Each ball of a massage roller turns on a fixed axle; we need 200,000 a year. Measure from the flat end of the handle's arm, outward positive.

- The arm is cast zinc with a 5 mm hole, 8 mm deep, chamfered to 6 mm at its mouth.
- A plastic bush turns on the axle. Its 5 mm bore runs from 1.5 to 15 mm, with a 0.4 mm chamfer at the inner end. Below 1.5 mm it opens to an 8.2 mm recess, whose floor must be stopped from moving inward.
- Outward, the bush is held by a 0.5 mm shim washer and a DIN 6799 E-ring, size 3.2 and 0.6 mm thick, with 0.2 mm of end play.
- The space beyond is free up to 24 mm.

The ball's centre, at 15 mm, takes 50 N across the axle or 50 N outward. Falls onto tile will happen. The bearing runs dry and meets damp and cream.

Damp and a dry bearing call for stainless steel. 304 wire is cold headed, which also hardens it, and a knurl is rolled on the shank. Journal, shoulder and groove are then turned in one chucking, so they run true to each other.

The journal is 4.92 mm, 0.08 under the bore. At its root 50 N gives 50 × 13.5 / 11.7 = 58 MPa, far below yield, and the rest is reserve for falls. A 0.4 mm fillet there fits inside the bush's chamfer.

The shoulder, 7.5 mm across and 1.5 thick, sets the pressing depth, covers the hole's chamfer and stops the bush. The shank is 5.1 mm over its crests, so it bites into the 5 mm hole, and at 7.5 mm long it stops short of the floor.

The groove is 3.2 mm across and 0.65 wide, with its outer wall at 16.3 mm; ring and washer then leave the 0.2 mm of play. A 1.5 mm land backs it. Both ends have lead-ins.

The model, in CadQuery:

```python
"""Axle. From the arm outward: knurled shank, shoulder, journal, and the groove for the E-ring.

Heights run outward along z from the ball's centre, so the flat end of the arm is at z = -15.
"""

import cadquery as cq

MOUTH_Z = -12.6
LEAD_IN = 0.3
COLLAR_T = 1
FLANGE_T = 1
ARM_GAP = 0.4
BORE_D = 5
BUSH_TOP_Z = 0
WASHER_T = 0.5
END_PLAY = 0.2
GROOVE_D = 3.2
GROOVE_W = 0.65
CLIP_T = 0.6
JOURNAL_D, JOURNAL_FILLET, TIP_L = BORE_D - 0.08, 0.4, 1.5
SHOULDER_D, SHOULDER_T = 7.5, 1.5
SEAT_D = 5
SHANK_D, SHANK_L, SHANK_FILLET = SEAT_D + 0.1, 7.5, 0.2  # over the crests of the knurl
COLLAR_Z = MOUTH_Z - COLLAR_T
FLANGE_Z = COLLAR_Z - FLANGE_T
ARM_END_Z = FLANGE_Z - ARM_GAP
SHOULDER_Z = ARM_END_Z + SHOULDER_T
SHANK_END_Z = ARM_END_Z - SHANK_L
WASHER_Z = BUSH_TOP_Z + END_PLAY
CLIP_Z = WASHER_Z + WASHER_T
GROOVE_TOP_Z = CLIP_Z + CLIP_T
TIP_Z = GROOVE_TOP_Z + TIP_L


def profile(*corners):
    """A half section of (radius, height) corners, to be revolved about z."""
    return cq.Workplane("XZ").polyline(corners).close()


shank, shoulder, journal, groove = SHANK_D / 2, SHOULDER_D / 2, JOURNAL_D / 2, GROOVE_D / 2
axle = profile(
    (0, SHANK_END_Z), (shank - LEAD_IN, SHANK_END_Z), (shank, SHANK_END_Z + 2 * LEAD_IN), (shank, ARM_END_Z),
    (shoulder, ARM_END_Z), (shoulder, SHOULDER_Z), (journal, SHOULDER_Z),
    (journal, GROOVE_TOP_Z - GROOVE_W), (groove, GROOVE_TOP_Z - GROOVE_W), (groove, GROOVE_TOP_Z), (journal, GROOVE_TOP_Z),
    (journal, TIP_Z - LEAD_IN), (journal - LEAD_IN, TIP_Z), (0, TIP_Z),
).revolve(360, (0, 0, 0), (0, 1, 0))
for root_r, root_z, radius in ((shank, ARM_END_Z, SHANK_FILLET), (journal, SHOULDER_Z, JOURNAL_FILLET)):
    axle = (
        axle.edges("%CIRCLE")
        .filter(lambda e: abs(e.radius() - root_r) < 1e-4 and abs(e.Center().z - root_z) < 1e-4)
        .fillet(radius)
    )

result = axle
```
